This is the lowest plate of a quadcopter's body: with a second plate above, it clamps four 16 mm wide arms, set at 45 degrees to the nose, whose M3 screws stand 21.6 and 42.5 mm from the centre, and each arm brings in 16 N of upward thrust at 195 mm. With x toward the tail, it also carries two M3 posts at x -67.5, y ±13 and two upright camera plates with tabs 5 x 2 mm at x -55, y ±10.5, while a key must reach screw heads above it at (-31, ±12.5), (31, ±15) and (34.5, ±10). A 24 mm strap runs round its middle to hold a battery underneath on a pad that ends at x 45, and 200 plates are needed a year, as light as the load allows.

The plate has to hold the arms flat over as long a root as possible and weigh little elsewhere. I rout it from 2 mm 6061-T6 sheet and anodise it; every feature is a through cut, so one set-up does it.

Four lobes follow the arms out to 50 mm from the centre, which shortens each arm's free lever to 145 mm. Between the side lobes the edge draws in to a waist about 22 mm from the centre line, and the lobes keep the strap from sliding along.

Three rounded windows and a 10 mm centre hole take out metal between the screw rows. Posts and arm screws get 3.2 mm holes. Six more of the same size are only ways for the key; the battery pad covers them, so it is peeled off before the key goes in. The camera tabs stand in slots 2.1 mm wide, 0.1 mm more than the tabs. The tail ends at x 45, so it backs the battery pad to its end.

CAD program (build123d, mm):

```python
"""Bottom plate."""

import math
from build123d import *

ARM_ANGLES = (45, 135, 315, 225)  # rotors 1 to 4: rear right, front right, rear left, front left
LOWER_T = 2
PLATE_T = 2  # camera plates
M3_CLEAR = 3.2
STACK = 30.5  # standard flight stack pattern
STACK_S = STACK / math.sqrt(2)
ARM_SCREW_S = 42.5
LOBE_S, LOBE_HALF, LOBE_R = 50, 7.5, 7
WAIST_Y, WAIST_R, NOTCH_R = 22, 8, 1.5
LOWER_HALF = 17.5
BOTTOM_NOSE = [(-73.5, 11, 6), (-70.5, LOWER_HALF, 5)]
BOTTOM_TAIL_X, BOTTOM_TAIL_R = 45, 5  # it backs the battery pad
BOTTOM_WINDOWS = ((-59, 18, 12), (-26, 18, 14), (30, 22, 12))  # x, length and width
LOWER_WINDOW_R = 4
CENTRE_HOLE_D = 10
NOSE_POST = (-67.5, 13)
FRONT_POST = (-31, 12.5)
REAR_POST = (31, 15)
CAMERA_X = -55
CAMERA_W = 19
CAMERA_PLATE_Y = (CAMERA_W + PLATE_T) / 2
TAB_L = 5
TAB_PLAY = 0.1
TAB_SLOT_L, TAB_SLOT_W = TAB_L - 0.5, PLATE_T + TAB_PLAY  # the round ends leave the tab's corners 0.07 each way
VTX_X = 44.5
VTX_PITCH = 20
UP = (0, 0, 1)


def contour(corners, plane=Plane.XY):
    """A polygon whose corners (x, y, radius) are rounded."""
    with BuildSketch() as shape:
        Polygon(*[corner[:2] for corner in corners], align=None)
        for x, y, radius in corners:
            if radius:
                fillet(shape.vertices().sort_by_distance((x, y, 0))[0], radius)
    return plane * shape.sketch


def mirrored(corners):
    return [(x, -y, radius) for x, y, radius in reversed(corners)]


def both_sides(corners):
    return mirrored(corners)[::-1] + corners[::-1]


def pair(*spots):
    return [(x, side * y) for x, y in spots for side in (1, -1)]


def on_arm(angle, s, t=0):
    a = math.radians(angle)
    return s * math.cos(a) - t * math.sin(a), s * math.sin(a) + t * math.cos(a)


def on_arms(s):
    return [on_arm(angle, s) for angle in ARM_ANGLES]


def lobes(front_y, rear_y):
    """One side of a lower plate, from the notch ahead of the front arm to the notch behind the rear arm."""
    shift = LOBE_HALF * math.sqrt(2)
    rear, front = ARM_ANGLES[:2]
    return [
        (-front_y - shift, front_y, NOTCH_R),
        *[(*on_arm(front, LOBE_S, t), LOBE_R) for t in (LOBE_HALF, -LOBE_HALF)],
        (shift - WAIST_Y, WAIST_Y, WAIST_R), (WAIST_Y - shift, WAIST_Y, WAIST_R),
        *[(*on_arm(rear, LOBE_S, t), LOBE_R) for t in (LOBE_HALF, -LOBE_HALF)],
        (rear_y + shift, rear_y, NOTCH_R),
    ]


def lower_windows(windows):
    with BuildSketch() as openings:
        for x, length, width in windows:
            with Locations((x, 0)):
                RectangleRounded(length, width, LOWER_WINDOW_R)
    return openings.sketch


def tab_slots():
    with BuildSketch() as slots:
        with Locations(*pair((CAMERA_X, CAMERA_PLATE_Y))):
            SlotCenterToCenter(TAB_SLOT_L, TAB_SLOT_W)
    return slots.sketch


def vtx_holes():
    return pair((VTX_X - VTX_PITCH / 2, VTX_PITCH / 2), (VTX_X + VTX_PITCH / 2, VTX_PITCH / 2))


with BuildPart() as plate:
    extrude(contour(both_sides([*BOTTOM_NOSE, *lobes(LOWER_HALF, LOWER_HALF), (BOTTOM_TAIL_X, LOWER_HALF, BOTTOM_TAIL_R)])), LOWER_T, dir=UP)
    for openings in (tab_slots(), lower_windows(BOTTOM_WINDOWS)):
        extrude(openings, LOWER_T, mode=Mode.SUBTRACT)
    Hole(CENTRE_HOLE_D / 2)
    with Locations(*on_arms(STACK_S), *on_arms(ARM_SCREW_S), *pair(NOSE_POST)):
        Hole(M3_CLEAR / 2)
    with Locations(*pair(FRONT_POST, REAR_POST), *vtx_holes()[:2]):  # the key's way to the screws under the second plate above
        Hole(M3_CLEAR / 2)

result = plate.part
```
